This is the middle layer of a micro servo's case; it carries motor, gears and sensor. In mm, x runs from the case's middle toward the output, z from its underside.
- Shell below z 7.0, cover above 12.8; both 20 × 7, corners R0.4.
- Tray: opening 20.3 × 7.3, two 2.0 holes 24 apart.
- Motor: Ø7, x −5.75, front at z 11.3; nose Ø2.4 × 0.4; Ø2 pinion passes.
- Gear pins Ø0.8: x −2.375, foot 11.3; x 1.225, foot 10.2. Shims Ø1.5 at 11.95 and 12.4. Wheels up to Ø5.64, from z 12.0.
- Output bearing: Ø4 × 2, x 5.125, base 10.0.
- Output lug: reach 2.6, width 1.1, from z 12.1; stop it at ±75° from +x, against 0.177 N m.
- Dowels Ø1: x ±9.1, foot 11.7. M1 screws: x ±9.17, y ±2.67.
- Sensor: x 1.25 to 8.25, width 6.9, seat 9.7; side cheeks to 10.35.
- Wires run from motor to board, x −1.75 to 8.15, below.
- 20,000 a year.

The frame must hold four axes in line inside 7 mm, so it is one block of aluminium 7075-T6, milled from below and from above. Pin and dowel holes are reamed after anodising, 0.005 under size for a press fit.

The motor is as wide as the case. Its 7.02 bore would leave a feather edge, so a window 2.5 wide opens each side and the wall starts at 0.22, or 0.11 at the mouth of the lead-in. Between bore and screw holes 0.30 remains above the bore's lead-in. A deck 0.55 thick separates motor and gears, with a hole for the motor's nose.

The bearing drops into a 4.02 seat and rests on a lip with a 3.0 hole, which touches only the outer ring. Around it, a bay cut to the lug's sweep forms both stops. Each pin gets a small boss, so that its shim lifts the wheel off the deck.

The sensor's slot runs right across, with taller windows beside the bearing. Two ears 1.0 thick, level with the top, carry the tray holes.

The model, in CadQuery:

```python
"""Middle frame."""

import math
import cadquery as cq

CASE_L, CASE_W = 20, 7
CORNER_R = 0.4
FRAME_Z, COVER_Z = 7, 12.8  # the two seams
EDGE, FINE_EDGE = 0.1, 0.05  # lead-in of the motor's bore and the dowel holes; lead-in of the gear pins' holes
BOND = 0.02  # play of the seats in which motor and bearing are bonded
EAR_SPAN, EAR_T = 28, 1
EAR_HOLE, EAR_PITCH = 2, 24  # for the two screws of the servo tray
EAR_FLARE, EAR_FLARE_L, EAR_TAPER = 50, 0.9, 20  # the flank flares out of the case's corner, then tapers
EAR_BLEND_R, EAR_TIP_R, EAR_CHAMFER = 1.5, 0.9, 0.15
SCREW_HOLE = 1.05  # passes the thread, and leaves 0.1 round the shank
SCREW_INSET = 0.83
SCREW_X, SCREW_Y = CASE_L / 2 - SCREW_INSET, CASE_W / 2 - SCREW_INSET
SCREWS = [(i * SCREW_X, j * SCREW_Y) for i, j in ((-1, -1), (1, -1), (1, 1), (-1, 1))]
DOWEL_D = 1
DOWEL_X = 9.1
DOWEL_Z = 11.7
DOWELS = [(-DOWEL_X, 0), (DOWEL_X, 0)]
PIN_PRESS = 0.005
# module, pinion and wheel of each mesh
MESH_A = (0.15, 11, 34)  # motor pinion to gear A
MESH_B = (0.15, 12, 36)  # A to B
MESH_OUT = (0.2, 11, 28)  # D to the wheel of the output shaft
MESH_A_FACE = 0.3
WHEEL_GAP = 0.15
PIN_D = 0.8
SHIM_D = 1.5
SHIM_T = 0.05


def centres(module, pinion, wheel):
    return module * (pinion + wheel) / 2


MOTOR_X = -5.75
PIN_1_X = MOTOR_X + centres(*MESH_A)  # carries A, with C on top
PIN_2_X = PIN_1_X + centres(*MESH_B)  # carries B, with D on top
OUTPUT_X = PIN_2_X + centres(*MESH_OUT)
DECK_Z = 11.85
WHEEL_A_Z = DECK_Z + WHEEL_GAP  # A and B stand on shims, on two bosses of the deck; C stands on A, and D on B
WHEEL_B_Z = WHEEL_A_Z + MESH_A_FACE + WHEEL_GAP
BOSS_1_Z, BOSS_2_Z = WHEEL_A_Z - SHIM_T, WHEEL_B_Z - SHIM_T
GEAR_ROOM_X = -5.3
GEAR_ROOM_R = 2.95
MOTOR_D, MOTOR_Z = 7, 11.3  # its front face lies against the deck
MOTOR_BORE = MOTOR_D + BOND
MOTOR_WINDOW_W, FLOOR_Z = 2.5, 0.5  # the far side has the same window
MOTOR_NOSE_D = 2.4
MOTOR_NOSE_HOLE = MOTOR_NOSE_D + 0.05  # passes the pinion too
PIN_1_Z, PIN_2_Z = MOTOR_Z, 10.2
FRAME_HOLES = [(PIN_1_X, PIN_D - PIN_PRESS, BOSS_1_Z, PIN_1_Z, FINE_EDGE),  # x, diameter, mouth, end, lead-in
               (PIN_2_X, PIN_D - PIN_PRESS, BOSS_2_Z, PIN_2_Z, FINE_EDGE),
               *[(x, DOWEL_D - PIN_PRESS, COVER_Z, DOWEL_Z, EDGE) for x, _ in DOWELS]]
BEARING_D = 4
BEARING_Z = 10
BEARING_LIP_D = 3
BEARING_SEAT = BEARING_D + BOND
BEARING_MOUTH, MOUTH_CONE = BEARING_D + 2 * EDGE, 0.05  # the way down to its seat, and the lead-in there
LUG_R = 2.6
LUG_W = 1.1
STOP_ANGLE = 75
SENSOR_WINDOW_X0, SENSOR_WINDOW_X1, SENSOR_WINDOW_Z = 1.2, 8.7, 10.4  # the far side has the same window
SENSOR_WINDOW_DEPTH, SENSOR_WINDOW_BEVEL = 0.7, 0.5
SENSOR_Z = 9.7  # the sensor lies against the spine that holds bearing and pin
ROOM_X0, ROOM_X1, ROOM_W, ROOM_R = -1.9, 8.3, 6.3, 1.05
CHANNEL_W = 3  # from the motor's bore to the board
CHANNEL_STEPS = [(-1.3, FLOOR_Z), (-0.1, 1.15)]  # end and floor of each step of the wires' channel in the shell; only the first end is used here


def level(z, x=0):
    return cq.Workplane("XY", origin=(x, 0, z))


def polar(radius, degrees):
    return radius * math.cos(math.radians(degrees)), radius * math.sin(math.radians(degrees))


def span(x0, x1, width, radius, z0, z1):
    """A block on the centre line, from x0 to x1, with rounded upright edges."""
    return level(z0, (x0 + x1) / 2).rect(x1 - x0, width).extrude(z1 - z0).edges("|Z").fillet(radius)


def turned(x, profile):
    """A body turned about the upright axis at x, from its profile (radius, z)."""
    return cq.Workplane("XZ", origin=(x, 0, 0)).polyline(profile).close().revolve(360, (0, 0), (0, 1))


def stop_bay():
    """The room that the stop lug sweeps, about the output's axis."""
    return (
        level(DECK_Z, OUTPUT_X)
        .moveTo(*polar(LUG_R, -STOP_ANGLE))
        .threePointArc((LUG_R, 0), polar(LUG_R, STOP_ANGLE))
        .lineTo(0, 0)
        .close()
        .offset2D(LUG_W / 2)
        .extrude(COVER_Z - DECK_Z)
    )


def blind_hole(x, diameter, mouth, end, edge):
    """The room of an upright blind hole on the centre line."""
    radius = diameter / 2
    edge_z = mouth - math.copysign(edge, mouth - end)
    return turned(x, [(0, mouth), (radius + edge, mouth), (radius, edge_z), (radius, end), (0, end)])


def ear_corners():
    """Root, bend and tip of one flank of the ear at +x."""
    out = polar(CORNER_R, 90 - EAR_FLARE)
    root = (CASE_L / 2 - CORNER_R + out[0], CASE_W / 2 - CORNER_R + out[1])
    flare = polar(EAR_FLARE_L, -EAR_FLARE)
    bend = (root[0] + flare[0], root[1] + flare[1])
    tip_y = bend[1] - (EAR_SPAN / 2 - bend[0]) * math.tan(math.radians(EAR_TAPER))
    return [root, bend, (EAR_SPAN / 2, tip_y)]


def sensor_slot_corners():
    """The slot runs right across the frame; its far end opens out round the screws."""
    side = CASE_W / 2
    half = [(ROOM_X1, side - SENSOR_WINDOW_BEVEL), (SENSOR_WINDOW_X1, side), (SENSOR_WINDOW_X0, side)]
    return half + [(x, -y) for x, y in reversed(half)]


def sensor_window():
    """The windows rise higher than the slot, beside the spine."""
    slope = (SENSOR_WINDOW_X1 - ROOM_X1) / SENSOR_WINDOW_BEVEL
    inside, outside = (CASE_W / 2 - SENSOR_WINDOW_DEPTH, CASE_W)
    ends = [SENSOR_WINDOW_X1 + slope * (y - CASE_W / 2) for y in (inside, outside)]
    return (
        level(SENSOR_Z)
        .polyline([(SENSOR_WINDOW_X0, inside), (ends[0], inside), (ends[1], outside), (SENSOR_WINDOW_X0, outside)])
        .close()
        .extrude(SENSOR_WINDOW_Z - SENSOR_Z)
        .edges("|Z and <Y")
        .fillet(ROOM_R)
    )


flank = ear_corners()
ear = (
    level(COVER_Z - EAR_T)
    .polyline([(x, -y) for x, y in flank] + flank[::-1])
    .close()
    .extrude(EAR_T)
    .edges("|Z and (not <X) and (not >X)")
    .fillet(EAR_BLEND_R)
    .edges("|Z and >X")
    .fillet(EAR_TIP_R)
    .cut(level(COVER_Z - EAR_T, EAR_PITCH / 2).circle(EAR_HOLE / 2).extrude(EAR_T))
    .faces(">Z")
    .edges("not <X")
    .chamfer(EAR_CHAMFER)
)

frame = (
    span(-CASE_L / 2, CASE_L / 2, CASE_W, CORNER_R, FRAME_Z, COVER_Z)
    .union(ear)
    .union(ear.rotate((0, 0, 0), (0, 0, 1), 180))
)

# from below: the motor's bore with its windows, shut off from the gears
frame = frame.cut(blind_hole(MOTOR_X, MOTOR_BORE, FRAME_Z, MOTOR_Z, EDGE))
frame = frame.cut(level(FRAME_Z, MOTOR_X).rect(MOTOR_WINDOW_W, 2 * CASE_W).extrude(MOTOR_Z - FRAME_Z))

# the room over the board, opened toward the motor, and the sensor's slot with its windows
window = sensor_window()
frame = (
    frame.cut(span(ROOM_X0, ROOM_X1, ROOM_W, ROOM_R, FRAME_Z, SENSOR_Z))
    .cut(span(MOTOR_X, CHANNEL_STEPS[0][0], CHANNEL_W, ROOM_R, FRAME_Z, SENSOR_Z))
    .cut(level(FRAME_Z).polyline(sensor_slot_corners()).close().extrude(SENSOR_Z - FRAME_Z))
    .cut(window)
    .cut(window.mirror("XZ"))
)

# from above: the deck with the bay of the stop lug, and a boss round each gear pin
frame = (
    frame.cut(
        level(DECK_Z, (GEAR_ROOM_X + PIN_2_X) / 2)
        .slot2D(PIN_2_X - GEAR_ROOM_X + 2 * GEAR_ROOM_R, 2 * GEAR_ROOM_R)
        .extrude(COVER_Z - DECK_Z)
    )
    .cut(stop_bay())
    .cut(level(DECK_Z, OUTPUT_X).circle(BEARING_MOUTH / 2).extrude(COVER_Z - DECK_Z))
)
for x, top in ((PIN_1_X, BOSS_1_Z), (PIN_2_X, BOSS_2_Z)):
    frame = frame.union(level(DECK_Z, x).circle(SHIM_D / 2).extrude(top - DECK_Z))

# the bearing's seat on a lip that bears the outer ring, the motor's nose, pins, dowels and screws
frame = frame.cut(
    turned(OUTPUT_X, [
        (0, FRAME_Z),
        (BEARING_LIP_D / 2, FRAME_Z),
        (BEARING_LIP_D / 2, BEARING_Z),
        (BEARING_SEAT / 2, BEARING_Z),
        (BEARING_SEAT / 2, DECK_Z - MOUTH_CONE),
        (BEARING_MOUTH / 2, DECK_Z),
        (0, DECK_Z),
    ])
)
frame = frame.cut(level(FRAME_Z, MOTOR_X).circle(MOTOR_NOSE_HOLE / 2).extrude(COVER_Z - FRAME_Z))
for hole in FRAME_HOLES:
    frame = frame.cut(blind_hole(*hole))
frame = frame.cut(level(FRAME_Z).pushPoints(SCREWS).circle(SCREW_HOLE / 2).extrude(COVER_Z - FRAME_Z))

result = frame
```
